- Carries the moving end of a cable and hose chain beside a lift mast.
- Fixed to: the outer edge of a rail flange of 450 HB wear steel, 19.8 mm thick. Mast rollers run on its back face, to 1 mm from that edge. Datum: that edge, and the flange's front face.
- The chain's end bracket is 140 mm wide, centred 262.5 mm out from the edge. Its flat front lies 13 mm behind the flange's front face.
- The bracket has two M6 threads, 5 mm deep, 60 mm to either side of its centre and 20 mm above its foot.
- Weight of the full chain: about 150 N. It moves at up to 0.3 m/s.
- Moving parts pass 25 mm in front of the flange's front face and 23 mm behind it.
- Dry hall; 30 a year.

This is a light cantilever in a narrow lane. A flat S355 plate, 10 mm thick, fits it without a bend. It lies 3 to 13 mm behind the flange's front face. Its back then meets the chain bracket directly, 10 mm remains to the part passing behind, and the flange leaves a step on both sides for fillet welds. Wear steel can crack beside a small, cold weld: use low-hydrogen filler, and preheat as the steel maker's table asks. No bead may stand over the flange's back face, where the rollers run.

The arm reaches 332.5 mm, to the bracket's far edge. It tapers from 100 mm at the flange to 60 mm at the tip. The chain's 150 N at 262 mm makes 39 N m, only about 2 MPa at the root. The depth serves as weld length and stiffness.

Two 6.6 mm holes take M6 screws from the front. A 16 mm screw passes the plate and fills the bracket's 5 mm of thread.

The part in CadQuery (millimetres):

```python
"""Left chain arm.

x = 0 is the mast's centre plane, 367.5 from the flange's edge; the arm points to -x.
y = 0 is the plate's front, 3 behind the flange's front face; +y is to the back.
z = 0 is the foot of the chain's bracket; z is up.
"""

import cadquery as cq

THIN = 10
FLANGE_W = 80
WEB_T = 15
INNER_X = 320
INNER_EDGE = INNER_X + (WEB_T + FLANGE_W) / 2
CHAIN_X = 630
CHAIN_W = 140


def pm(v):
    return (-v, v)


def chain_screws(top):
    return [(u, top + 20) for u in pm(CHAIN_W / 2 - 10)]


arm = (
    cq.Workplane("XZ")
    .polyline([
        (-CHAIN_X - CHAIN_W / 2, -10),
        (-INNER_EDGE, -10),
        (-INNER_EDGE, 90),
        (-CHAIN_X - CHAIN_W / 2, 50),
    ])
    .close()
    .pushPoints([(x - CHAIN_X, z) for x, z in chain_screws(0)])
    .circle(6.6 / 2)
    .extrude(-THIN)
)

result = arm
```
